- Connects a lead to the brass guide of a motor brush. The joint is soldered by hand.
- Datum: the guide's axis.
- The guide is a rectangular tube, 7.94 x 6.35 mm outside with nearly sharp corners. It stands 4.5 mm out of a round insulating nose, 14.8 mm across, and the tag lies against that nose.
- The lead arrives from the side, square to the guide's axis and parallel to its 6.35 mm sides. Its stripped strands must be hooked on before soldering, clear of the nose.
- Current: 1 A continuous, and about 17 A for moments in a stall.
- Warm air and vibration.
- Two in each motor, 40,000 a year.

A flat ring with an arm does this, and a compound die makes it in one stroke. Brass C260 solders to the guide and has the same expansion. The sheet is 0.46 mm, thin enough to heat quickly under the iron.

The opening is the guide's section plus 0.15 mm, with 0.25 mm corners. It slips on by hand and leaves a gap that solder fills. The frame round it is at least 1.7 mm wide.

A 4.5 mm arm carries a 1.5 mm eye, 10 mm from the guide's axis. The nose ends at 7.4 mm, so the eye's edge clears it by 1.8 mm and the strands can be hooked through. Beside the eye 1.4 mm² of brass remains, ample for 1 A; a stall puts 12 A/mm² through it, but only for moments.

The part in FreeCAD (millimetres):

```python
"""Brush tag. Slips over the guide; the lead is hooked through its eye."""

import FreeCAD as App
import Part
from FreeCAD import Vector

GUIDE_W = 6.35
GUIDE_H = 7.938
TAG_L, TAG_W, TAG_T, TAG_ARM, TAG_EYE, TAG_EYE_D, TAG_PLAY, TAG_R = 11.5, 10, 0.46, 4.5, 10, 1.5, 0.15, 0.25


def fillet_upright(shape, radius):
    edges = [e for e in shape.Edges if e.BoundBox.ZLength > TAG_T / 2]
    return shape.makeFillet(radius, edges)


arm = Part.makeBox(TAG_ARM, TAG_EYE + 2, TAG_T, Vector(-TAG_ARM / 2, 0, 0))

window_l = GUIDE_H + TAG_PLAY
window_w = GUIDE_W + TAG_PLAY
window = Part.makeBox(window_l, window_w, TAG_T, Vector(-window_l / 2, -window_w / 2, 0))
window = fillet_upright(window, TAG_R)

eye = Part.makeCylinder(TAG_EYE_D / 2, TAG_T, Vector(0, TAG_EYE, 0))

tag = Part.makeBox(TAG_L, TAG_W, TAG_T, Vector(-TAG_L / 2, -TAG_W / 2, 0))
tag = tag.fuse(arm).removeSplitter()
tag = fillet_upright(tag, 1)
tag = tag.cut(window).cut(eye)

result = tag
Part.show(result)
```
